Each folding arm of a small drone clicks into its open and folded positions. This is the sliding piece that makes the click. Datum: the arm's pivot axis, distances outward, in mm.

- The arm's eye has a radius of 3.8 and two V notches, with flanks 65° from their middle line and the apex at 3.05. The arm meets its stop with the notch still 3° short of the slider, so that the arm is pressed against its stop.
- The slider's pocket is 4.6 wide and 5.7 high, from 5.1 to 10.3. Lips in front leave a slot 2.6 wide from 4.05.
- Spring: 2.5 across, 4.2 long when fitted, standing on the pocket's end; it presses with 5.5 N.
- The arm is pushed on along its axis with the slider already in place.
- It must hold against 8 N·mm from the rotor, and slide greased for thousands of folds.
- 400,000 a year.

Sliding on plastic under spring load calls for acetal, which has low friction and wears well. The piece is moulded, as 400,000 a year and a shaped nose rule out cutting it.

The nose is 2.4 mm wide with 45° flanks and a 0.5 mm tip radius. It is steeper than the notch, so only the round tip touches a flank. That contact gives 5.5 x tan 28° x 3.7 = 11 N·mm toward the stop, even without friction, against the rotor's 8.

To leave the notch, the tip must rise from 3.2 to 3.8 mm. The body ends at 9.5, so it has 0.8 mm to go back and the arm can't jam.

The body is 4.4 x 5.4 mm, which leaves 0.2 mm of play across the pocket. A 2.8 mm bore takes most of the spring inside, so the short pocket is enough. The nose slopes at top and bottom, and the arm's eye pushes it back as the arm goes on.

CAD program (build123d, mm):

```python
"""Detent plunger. z runs from the pivot outward, and y up; the nose's ends are sloped, so that the arm's eye pushes it back as it goes on."""

import math
from build123d import *

DRAFT = 1.0
RIB_DRAFT = 0.6
NOTCH_APEX = 3.05
NOTCH_ANGLE = 65
NOSE_R = 0.5
NOSE_HALF = 1.2
NOSE_ANGLE = 45
DETENT_LEAD = 3  # each notch lies so far beyond its stop, so that the nose presses the arm against the stop
NOSE_TIP = (NOSE_R + NOTCH_APEX * math.sin(math.radians(NOTCH_ANGLE))) / math.sin(math.radians(NOTCH_ANGLE - DETENT_LEAD)) - NOSE_R
PLUNGER_W = 4.4
PLUNGER_H = 5.4
PLUNGER_BODY = (5.4, 9.5)
POCKET_END = 10.3
SPRING_D = 2.5
SPRING_FITTED = 4.2


def slope(degrees):
    return math.tan(math.radians(degrees))


def rect(x0, x1, y0, y1, r=0):
    return [(x0, y0, r), (x1, y0, r), (x1, y1, r), (x0, y1, r)]


def outline(corners, inset=0.0, z=0.0):
    """A closed wire through corners (x, y, radius), listed anticlockwise, moved inward by inset."""
    points, turns = [Vector(c[0], c[1], z) for c in corners], []
    for k, (point, corner) in enumerate(zip(points, corners)):
        a, b = (point - points[k - 1]).normalized(), (points[(k + 1) % len(points)] - point).normalized()
        half = math.atan2(a.cross(b).Z, a.dot(b)) / 2
        inward, way = Vector(-(a + b).Y, (a + b).X).normalized(), math.copysign(1, half)
        point += inward * (inset / math.cos(half))
        r = max(corner[2] - way * inset, 0.2) if len(corner) > 2 and corner[2] else 0
        reach = r * math.tan(abs(half))
        turns.append((point - a * reach, point + inward * (way * r * (1 / math.cos(half) - 1)), point + b * reach))
    edges = []
    for this, after in zip(turns, turns[1:] + turns[:1]):
        if (this[2] - this[0]).length > 1e-6:
            edges.append(Edge.make_three_point_arc(*this))
        if (after[0] - this[2]).length > 1e-6:
            edges.append(Edge.make_line(this[2], after[0]))
    return Wire(edges)


def prism(corners, z0, z1, inset=0.0, draft=DRAFT, true_at=None, on=Plane.XY):
    """An outline drawn from z0 to z1, narrowing that way by its draft. It has its given size at z0, or at true_at."""
    way, level = math.copysign(1, z1 - z0), z0 if true_at is None else true_at
    if not draft:
        return on * Solid.extrude(Face(outline(corners, inset, z0)), (0, 0, z1 - z0))
    return on * Solid.make_loft([outline(corners, inset + (z - level) * way * slope(draft), z) for z in (z0, z1)], ruled=True)


def along(profile, x0, x1):
    """A profile in y and z, drawn along x."""
    return Solid.extrude(Face(Wire.make_polygon([(x0, y, z) for y, z in profile])), (x1 - x0, 0, 0))


def peg(x, y, z0, z1, d, draft=RIB_DRAFT):
    """A round boss or hole, d across at z0 and narrowing toward z1; a negative draft widens it."""
    base, high = Plane((x, y, z0), x_dir=(0.6, 0.8, 0), z_dir=(0, 0, z1 - z0)), abs(z1 - z0)
    return Solid.make_cone(d / 2, d / 2 - high * slope(draft), high, base) if draft else Solid.make_cylinder(d / 2, high, base)


shoulder, back = PLUNGER_BODY
apex, half = NOSE_TIP - NOSE_R * (1 / math.sin(math.radians(NOSE_ANGLE)) - 1), PLUNGER_H / 2 - 0.1
flank = apex + NOSE_HALF / slope(NOSE_ANGLE)
nose = prism([(0, apex, NOSE_R), (NOSE_HALF, flank), (NOSE_HALF, shoulder + 0.1), (-NOSE_HALF, shoulder + 0.1), (-NOSE_HALF, flank)], -half, half, draft=0, on=Plane.XZ)
ends = [(half - 1.3, NOSE_TIP - 0.3), (half - 0.05, NOSE_TIP + 1), (half, back)]
with BuildPart() as plunger:
    add(prism(rect(-PLUNGER_W / 2, PLUNGER_W / 2, -PLUNGER_H / 2, PLUNGER_H / 2, 0.6), back, shoulder, draft=RIB_DRAFT))
    add(nose & along([*ends, *[(-y, z) for y, z in reversed(ends)]], -PLUNGER_W, PLUNGER_W))
    add(peg(0, 0, back + 1, POCKET_END - SPRING_FITTED, SPRING_D + 0.3), mode=Mode.SUBTRACT)

result = plunger.part
```
